This piece guides the sliding shaft of a vacuum capacitor. Heights are from the collar face on which it sits.

- Collar: bore 19.5 mm, from 0 down to -8 mm.
- Bearing housing: clamps it from 2 mm up and centres on it with a 20.5 mm bore, 7 mm deep.
- Shaft: 13.97 mm, ground stainless. Its keyway, 3.06 mm wide, spans -15 to -32 mm at every position. A 3 × 3 × 12 mm key stops rotation.
- Nut head on the shaft: 16.5 mm across and 3 mm high, underside travelling from -15 mm, where it must stop, to 6 mm.
- Electrode rims hang 85.8 mm down; play may move them 0.05 mm at most.
- Around it: a bellows of 22 mm bore that must breathe through this piece. The shaft's shoulder rises to -54.3 mm.
- The piece must be held against turning while the nut is tightened.
- 640 N on the stop at stall; greased, up to about 160 °C. 3,000 a year.

Phosphor bronze runs on greased stainless without seizing, and a turned piece puts bore and seats on one axis.

The 14 mm bore runs from -15 to -53 mm. Over those 38 mm, 0.03 mm of play tilts the shaft by 0.04 mm at the electrode rims; a much shorter bore would miss the limit. The lower end stops 1.3 mm above the shaft's rising shoulder.

Above the bore, a 17 mm chamber gives the nut's head its travel, and the chamber's floor is the stop. The wall there is 1.2 mm, and a stall loads it to about 10 MPa.

A 24 mm flange, 2 mm thick, is what the housing clamps, and a 20.47 mm head above it centres the housing. The key presses into a slot 2.96 mm wide at -23 mm. A 3 mm cross hole at -10 mm lets the bellows breathe. A notch in the head takes a tool while the nut is tightened.

CAD program (FreeCAD, mm):

```python
"""Guide."""

import FreeCAD as App
import Part
from FreeCAD import Vector

EDGE = 0.3
CUP_D = 60
STROKE = 21
GUIDE_D, GUIDE_BORE, GUIDE_L, GUIDE_PLAY = 19.5, 14, 53, 0.03  # greased
GUIDE_FLANGE_D, GUIDE_FLANGE_H, GUIDE_HEAD_D, GUIDE_HEAD_H = 24, 2, 20.5, 6
CHAMBER_D, GUIDE_VENT_Z, NOTCH_H = 17, -10, 3  # the nut's head travels in the guide's chamber
KEY_W, KEY_L, KEY_Z, KEY_TIGHT = 3, 12, -23, 0.04  # DIN 6885 A, pressed in against a setting mandrel
SLOTS_Z = [KEY_Z, GUIDE_HEAD_H - NOTCH_H + KEY_L / 2]
NUT_HEAD_H = 3
VENT_D = 3
LEDGE_Z = 7
STOP_Z = GUIDE_FLANGE_H + LEDGE_Z - NUT_HEAD_H - STROKE


def rod(d, z0, z1):
    """A cylinder on the axis, from z0 up to z1."""
    return Part.makeCylinder(d / 2, z1 - z0, Vector(0, 0, z0))


def rims(body, *places):
    """The round edges at these (diameter, height)."""
    circles = [e for e in body.Edges if isinstance(e.Curve, Part.Circle)]
    return [e for e in circles for d, z in places if abs(2 * e.Curve.Radius - d) < 0.1 and (e.Curve.Center - Vector(0, 0, z)).Length < 0.01]


def side_hole(d, z):
    """A radial hole from the axis out along +x."""
    return Part.makeCylinder(d / 2, CUP_D / 2, Vector(0, 0, z), Vector(1, 0, 0))


def slot(z):
    """An upright slot at this height, from the axis out along +x."""
    r = (KEY_W - KEY_TIGHT) / 2
    low, high = z - (KEY_L - KEY_W) / 2, z + (KEY_L - KEY_W) / 2
    outline = Part.Wire([
        Part.LineSegment(Vector(0, -r, low), Vector(0, -r, high)).toShape(),
        Part.Arc(Vector(0, -r, high), Vector(0, 0, high + r), Vector(0, r, high)).toShape(),
        Part.LineSegment(Vector(0, r, high), Vector(0, r, low)).toShape(),
        Part.Arc(Vector(0, r, low), Vector(0, 0, low - r), Vector(0, -r, low)).toShape(),
    ])
    return Part.Face(outline).extrude(Vector(GUIDE_D, 0, 0))


guide = rod(GUIDE_D - GUIDE_PLAY, -GUIDE_L, 0).multiFuse([
    rod(GUIDE_FLANGE_D, 0, GUIDE_FLANGE_H),
    rod(GUIDE_HEAD_D - GUIDE_PLAY, GUIDE_FLANGE_H, GUIDE_HEAD_H),
]).removeSplitter()
guide = guide.cut(rod(GUIDE_BORE, -GUIDE_L, GUIDE_HEAD_H))
guide = guide.cut(rod(CHAMBER_D, STOP_Z, GUIDE_HEAD_H))
guide = guide.makeChamfer(EDGE, rims(guide, (GUIDE_D, -GUIDE_L), (GUIDE_HEAD_D, GUIDE_HEAD_H), (CHAMBER_D, GUIDE_HEAD_H)))
guide = guide.cut(side_hole(VENT_D, GUIDE_VENT_Z))  # the bellows breathes here
for z in SLOTS_Z:  # the key's seat, and a notch to hold the guide by while the nut is tightened
    guide = guide.cut(slot(z))

result = guide
Part.show(result)
```
